- Central frame of a model-car steering servo, clamped between two covers; 5,000 a year.
- Outline 20 x 11.3 mm, 6.5 between joint faces. Heights are from the lower one.
- On the centre line: output axis 5.65 from one end, gear pin 5.5 further in, motor 9.625 from the output. Position 0.02.
- Above: output bush 2.5 x 1.8, flange 3 x 0.4, top face at 8.3; pin bush 2 x 1.2, flange 2.4 x 0.2, top face at 7.1; the pin's foot at 5.8. The top cover's opening is 18.7 x 10, corners cut by 3.
- Below: motor Ø8 with a Ø3 nose, and sensor 7.5 square with a Ø2.5 collar, both seated at 5.5. A board 9.7 wide is pressed up to 1.4. The bottom cover's lips are 9.92 across.
- Four M1.2 screws pass at ±8.6, ±4.25 from the middle.
- Side load on the output bush: 24 N. The motor's heat must escape.

Three shaft centres within 0.02 mm, and a warm motor, call for a stiff metal that conducts heat. The piece is milled from 6061-T6. Deck, register and all three centres are cut from above in one clamping, so their positions don't depend on a second set-up.

The deck is 1.4 mm thick. A Ø3.5 post rises 1 mm from it to carry the output bush at its height. Round the deck, a 0.6 mm rim enters the top cover with 0.02 mm of play a side and a 0.3 mm lead-in.

From below, a bore of 8.1 leaves 0.05 mm all round the motor for adhesive, and a 7.6 mm pocket keys the sensor. The room's sides and one end stand in by 0.55 mm as a ledge for the board.

The outer walls are 0.65 mm round the board. The weak spot is the pin seat's floor, only 0.3 mm thick where it lies over the motor's bore. The wall between each screw hole and the room is thin too: 0.39 mm, and just 0.21 mm at the lower joint face, where the room's lead-in narrows it.

The model, in FreeCAD:

```python
"""Middle case. The lower joint face lies at z = 6, so a height in the brief is z less 6. x and y are from the middle, with the output toward +x."""

import math
import FreeCAD as App
import Part
from FreeCAD import Vector

CASE_L = 20
CASE_W = 11.3
CORNER_R = 0.5
LOW_SEAM = 6
TOP_SEAM = 12.5
OUT_X = CASE_L / 2 - CASE_W / 2
WALL = 0.65
POCKET_R = 1.6
ROOM_CUT = 3
DECK_Z, DECK_R, DECK_UNDER, BAY_Z = 12.9, 1.3, 11.5, 9.5
RIM_Z, RIM_W, RIM_PLAY = 13.4, 0.6, 0.02  # register of the top cover, play a side
LIP_H = 0.5
LEDGE_W = 0.55  # the board's seat, along both sides and the output's end
POST_D, POST_Z = 3.5, 13.9  # the deck's post for the output's bush
LEAD_IN = 0.3
SLIM_LEAD_IN = LEAD_IN * math.tan(math.radians(30))  # width of a lead-in in a thin wall
SCREW_X = 8.6
SCREW_Y = 4.25
SCREW_CLEAR = 1.35
SCREWS = [(sx * SCREW_X, sy * SCREW_Y) for sx in (-1, 1) for sy in (-1, 1)]
MESHES = [(0.15, 11, 44, 0.4), (0.2, 10, 45, 0.4), (0.2, 13, 42, 0.4), (0.25, 11, 33, 0.4)]
CENTRES = [module * (small + large) / 2 for module, small, large, _ in MESHES]
PIN_X = OUT_X - CENTRES[3]
MOTOR_X = PIN_X - CENTRES[0]
PIN_D = 1
PIN_SEAT_DEPTH = 1.1
PIN_Z = DECK_Z - PIN_SEAT_DEPTH
PIVOT_D = 1.2
PIN_BUSH, OUT_BUSH = (PIN_D, 2, 1.2, 2.4, 0.2), (PIVOT_D, 2.5, 1.8, 3, 0.4)
MOTOR_SEAT = 8.1
MOTOR_NOSE_D = 3
POT_SEAT = 7.6
BOARD_T = 0.8
BOARD_LIFT = 0.1
BOARD_Z = LOW_SEAM + LIP_H + BOARD_LIFT  # the board's underside: a soft pad on the bottom cover presses the board against its ledge, and that cover's lips stand just under it
LEDGE_Z = BOARD_Z + BOARD_T


def both_sides(half):
    return [(x, -y, r) for x, y, r in half] + half[::-1]


def symmetric(half):
    """An outline from its corners (x, y, radius) on the +y side, left to right."""
    corners = both_sides(half)
    points = [Vector(x, y, 0) for x, y, _ in corners]
    arcs = []
    for i, (_, _, r) in enumerate(corners):
        p = points[i]
        back = (points[i - 1] - p).normalize()
        ahead = (points[(i + 1) % len(points)] - p).normalize()
        angle = back.getAngle(ahead) / 2
        reach = r / math.tan(angle)
        middle = p + (back + ahead).normalize() * (r / math.sin(angle) - r)
        arcs.append((p + back * reach, middle, p + ahead * reach))
    edges = []
    for i, arc in enumerate(arcs):
        edges.append(Part.Arc(*arc).toShape())
        edges.append(Part.LineSegment(arc[2], arcs[(i + 1) % len(arcs)][0]).toShape())
    return Part.Face(Part.Wire(edges))


def case_outline():
    return symmetric([(-CASE_L / 2, CASE_W / 2, CORNER_R), (CASE_L / 2, CASE_W / 2, CORNER_R)])


def octagon(width, cut, inset=0.0):
    """A room between the end walls, with its corners cut off at 45 degrees."""
    x, y, r = CASE_L / 2 - WALL - inset, width / 2 - inset, POCKET_R - inset
    cut -= inset * (2 - math.sqrt(2))
    return [(-x, y - cut, r), (cut - x, y, r), (x - cut, y, r), (x, y - cut, r)]


def room_outline(inset=0.0):
    return symmetric(octagon(CASE_W - 2 * WALL, ROOM_CUT, inset))


def deck_outline():
    return symmetric([(x, y, DECK_R) for x, y, _ in octagon(CASE_W - 2 * WALL, ROOM_CUT, RIM_PLAY + RIM_W)])


def bay_outline():
    """The room over the board. Its sides and the output's end stand in, and make the board's ledge."""
    x, y, cut = CASE_L / 2 - WALL, CASE_W / 2 - WALL, ROOM_CUT - LEDGE_W
    return symmetric([(*corner, POCKET_R) for corner in ((-x, y - ROOM_CUT), (cut - x, y - LEDGE_W), (x - cut, y - LEDGE_W), (x - LEDGE_W, y - cut))])


def mouth(d):
    """The lead-in of a hole along +z."""
    return Part.makeCone(d / 2 + LEAD_IN, d / 2, LEAD_IN)


def pot_seat_outline():
    return symmetric([(OUT_X + side * POT_SEAT / 2, POT_SEAT / 2, POCKET_R) for side in (-1, 1)])


def prism(outline, bottom, top):
    return outline.translated(Vector(0, 0, bottom)).extrude(Vector(0, 0, top - bottom))


case = prism(case_outline(), LOW_SEAM, TOP_SEAM)
# gear deck, inside the rim that locates the top cover
rim = prism(room_outline(RIM_PLAY), TOP_SEAM, RIM_Z)
rim = rim.makeChamfer(LEAD_IN, [e for e in rim.Edges if e.CenterOfMass.z > RIM_Z - 0.001])
case = case.fuse(rim).removeSplitter()
case = case.cut(prism(deck_outline(), DECK_Z, RIM_Z))
case = case.fuse(Part.makeCylinder(POST_D / 2, POST_Z - DECK_Z, Vector(OUT_X, 0, DECK_Z))).removeSplitter()

# the board's room up to its ledge, the bay over it, the sensor's pocket and the motor's bore
case = case.cut(prism(room_outline(), LOW_SEAM, LEDGE_Z))
lead_in = Part.makeLoft([
    room_outline(-SLIM_LEAD_IN).OuterWire.translated(Vector(0, 0, LOW_SEAM)),
    room_outline().OuterWire.translated(Vector(0, 0, LOW_SEAM + LEAD_IN)),
], True, True)
case = case.cut(lead_in)
case = case.cut(prism(bay_outline(), LEDGE_Z, BAY_Z))
case = case.cut(prism(pot_seat_outline(), BAY_Z, DECK_UNDER))
case = case.cut(Part.makeCylinder(MOTOR_SEAT / 2, DECK_UNDER - BAY_Z, Vector(MOTOR_X, 0, BAY_Z)))

# the three shaft centres
for x, d in ((MOTOR_X, MOTOR_NOSE_D), (OUT_X, OUT_BUSH[1])):
    case = case.cut(Part.makeCylinder(d / 2, POST_Z - DECK_UNDER, Vector(x, 0, DECK_UNDER)))
    case = case.cut(mouth(d).translated(Vector(x, 0, DECK_UNDER)))
case = case.cut(Part.makeCylinder(PIN_BUSH[1] / 2, PIN_SEAT_DEPTH, Vector(PIN_X, 0, PIN_Z)))
for x, y in SCREWS:
    case = case.cut(Part.makeCylinder(SCREW_CLEAR / 2, TOP_SEAM, Vector(x, y, 0)))

result = case.removeSplitter()
Part.show(result)
```
